When a child twists the wheels of this toy, its output gear has to slip on the shaft. You design the member that turns with the shaft and carries gear, spring and washer as one unit, so that the spring's force stays inside it. Measure z from the gear's driving face toward the spring.

The shaft is flat steel bar, 3.0 × 2.5 with 0.5 corners. Collars on it stand at z −1.2 and 14.0. The acetal gear is 3.5 thick, with a bore of 5.42 that narrows to 5.35; its face will be cut to suit yours. The spring is 7.0 outside, 12.0 long when free, at about 4.4 N/mm. Behind it goes an M5 washer, 10 × 5.3 × 1.0.

Crawling takes 43 mN m at its peak, and the teeth bear about 270. The slip torque must lie clearly between. It is greased at assembly; 50,000 a year.

Gear, spring and washer thread onto one tube, whose end is then staked over the washer. The spring's force closes within this piece, and no separate retainer is needed. Nylon takes the staking and runs well against the acetal gear. The program shows the ring staked. It is moulded without the head, which the gear could not pass: the head holds 18 mm³ and the tube's end has a section of 10.9 mm², so the plain tube runs on by 18 / 10.9 = 1.7, to about z 14.8.

The tube is 5.3 across at the flange and 13.1 long to the staked head. That leaves the spring 13.1 − 3.5 − 1.0 = 8.6 mm, so it presses with 3.4 × 4.4 = 15 N, and with about 17.5 N when the gear lifts.

Six dogs, 0.6 high with 30-degree flanks, reach out to radius 4.0. At a friction of 0.1 they give 17.5 × 4.0 × tan 35.7° = 50 mN m. Friction on the tube, at the teeth and under the spring adds to this. I expect 62 to 77, still to be tested.

The bore is rectangular like the bar, 0.04 larger under the gear and drafted beyond. Flange and staked head each leave 0.1 to the collars.

The part in CadQuery (millimetres):

```python
"""Clutch ring, drawn as staked; it is moulded with a longer, plain tube and no head."""

import math
import cadquery as cq

DRAFT = 0.6
PLAY = 0.1  # each side of what is shut in between mouldings
SLOPE = math.tan(math.radians(DRAFT))
BAR_W = 3.0
BAR_T = 2.5
BAR_R = 0.5
BAR_PLAY, MOUTH_L = 0.04, 0.7
COLLAR_X = 7.6
LAND = 2.9
RING_D = 9.0
RING_T = 1.1
TUBE_D = 5.3
DOGS, DOG_H, DOG_TIP, DOG_IN, DOG_OUT, DOG_RAMP = 6, 0.6, 0.6, 2.4, 4.0, 30
STAKE_D = 6.6
STAKE_T = 0.8
CLUTCH_X = COLLAR_X - PLAY - RING_T
TUBE_L = CLUTCH_X + COLLAR_X - PLAY - STAKE_T
TUBE_END_R = TUBE_D / 2 - SLOPE * TUBE_L
RING_LAND = MOUTH_L + LAND - RING_T


def dogs():
    """The clutch's teeth, standing on z = 0; under overload their flanks push the gear along the ring's tube."""
    run = 1 / math.tan(math.radians(DOG_RAMP))
    foot, tip = DOG_TIP / 2 + DOG_H * run, DOG_TIP / 2
    tooth = (
        cq.Workplane("YZ", origin=(DOG_IN, 0, 0))
        .polyline([(-foot, 0), (foot, 0), (tip, DOG_H), (-tip, DOG_H)])
        .close()
        .extrude(DOG_OUT - DOG_IN)
    )
    return [tooth.rotate((0, 0, 0), (0, 0, 1), 360 * k / DOGS) for k in range(DOGS)]


def bar_section(play=0.0):
    return cq.Sketch().rect(BAR_W + play, BAR_T + play).vertices().fillet(BAR_R + play / 2)


def bar_mouth(z):
    """The lead-in of a bore for the shaft, which opens at z."""
    return (
        cq.Workplane("XY", origin=(0, 0, z))
        .placeSketch(bar_section(MOUTH_L), bar_section().moved(cq.Location(cq.Vector(0, 0, MOUTH_L))))
        .loft()
    )


end = [(STAKE_D / 2, TUBE_L), (STAKE_D / 2 - 0.3, TUBE_L + STAKE_T)]

ring = (
    cq.Workplane("XZ")
    .polyline([(0, -RING_T), (RING_D / 2, -RING_T), (RING_D / 2, 0), (TUBE_D / 2, 0), (TUBE_END_R, TUBE_L), *end, (0, end[-1][1])])
    .close()
    .revolve(360, (0, 0), (0, 1))
)
for dog in dogs():
    ring = ring.union(dog)

# The bore fits the shaft under the gear, and is drafted beyond
bore = cq.Workplane("XY", origin=(0, 0, RING_LAND)).placeSketch(bar_section(BAR_PLAY))
ring = (
    ring.cut(bore.extrude(-RING_LAND - RING_T))
    .cut(bore.extrude(end[-1][1] - RING_LAND, taper=-DRAFT, combine=False))
    .cut(bar_mouth(-RING_T))
)

result = ring
```
